Design the sheet from which a six-pole rotor core is stacked, 55.5 mm long. One sheet shape must serve all three rows of magnets.

From the shaft axis:
- shaft seat: 14.06 mm, knurled, pressed in;
- six block magnets in each row, 11.4 wide, with flat undersides 11 mm from the axis; edges 0.9 thick, middles 2.8;
- magnets must be located sideways, with nothing standing above their edges;
- two straight pins, 2 mm in diameter, run through the whole core at 9 mm radius, opposite each other.

The stator has nine slots. Successive rows must be turned against one another so that their cogging cancels. The sheets must hold together as one core before pressing. Peak torque is 3.0 N m, speed 12,000 rpm. At 5,000 motors a year, the need follows from the sheet thickness.

Nine slots and six poles cog every 360 / 18 = 20 degrees, so three rows need steps of 20 / 3 = 6.7 degrees. Turning a row by a further pole, 66.7 degrees in all, gives the same stagger and moves its pin holes well apart. The sheet therefore has three pairs of 2.03 holes, and each row hangs on the two straight pins by another pair.

The holes leave almost 1 mm of steel toward both the bore and the magnet seats.

Six flats carry the magnets. The ribs between them reach 12.95 mm from the axis and stand about 0.6 above the flats, lower than the magnets' 0.9 edges. Each seat is 0.08 wider than its magnet. The 14 mm bore grips the knurl by 0.06.

With 0.5 mm sheets, each row takes 37 and the core 111, or 555,000 a year: a job for a progressive die. The rotor's flux stands nearly still, so loss hardly matters. M400-50A strip is chosen with a varnish that bonds the sheets when baked.

CAD program (FreeCAD, mm):

```python
"""Rotor lamination. Six ribs locate the magnets, one of them toward X. Each row hangs on the two core pins by another pair of holes, which sets the stagger."""

import FreeCAD as App
import Part
from FreeCAD import Vector
from math import cos, radians, sin

SHEET_T = 0.5
POLES, ROWS, STAGGER = 6, 3, 6.7
CORE_AF = 22
CORE_D = 25.9
CORE_BORE = 14
CORE_PIN_R = 9
CORE_PIN_HOLE = 2.03
CORE_PIN_ANGLES = (90, 270)
ROW_TURNS = [(row - 1) * (360 / POLES + STAGGER) for row in range(ROWS)]
MAGNET_W = 11.4
MAGNET_T = 2.8
MAGNET_PLAY = 0.08


def polar(radius, angle):
    return Vector(radius * cos(radians(angle)), radius * sin(radians(angle)), 0)


def ring(radius, angles):
    return [polar(radius, angle) for angle in angles]


origin, axis = Vector(0, 0, 0), Vector(0, 0, 1)

# Turned half a pole, so that the seam of the cylinder falls in a magnet seat
lamination = Part.makeCylinder(CORE_D / 2, SHEET_T).rotated(origin, axis, 180 / POLES)

seat_w = MAGNET_W + MAGNET_PLAY
seat = Part.makeBox(MAGNET_T, seat_w, SHEET_T, Vector(CORE_AF / 2, -seat_w / 2, 0))
cutters = [seat.rotated(origin, axis, (pole + 0.5) * 360 / POLES) for pole in range(POLES)]
cutters.append(Part.makeCylinder(CORE_BORE / 2, SHEET_T))
for point in ring(CORE_PIN_R, [pin - turn for pin in CORE_PIN_ANGLES for turn in ROW_TURNS]):
    cutters.append(Part.makeCylinder(CORE_PIN_HOLE / 2, SHEET_T, point))

result = lamination.cut(cutters)
Part.show(result)
```
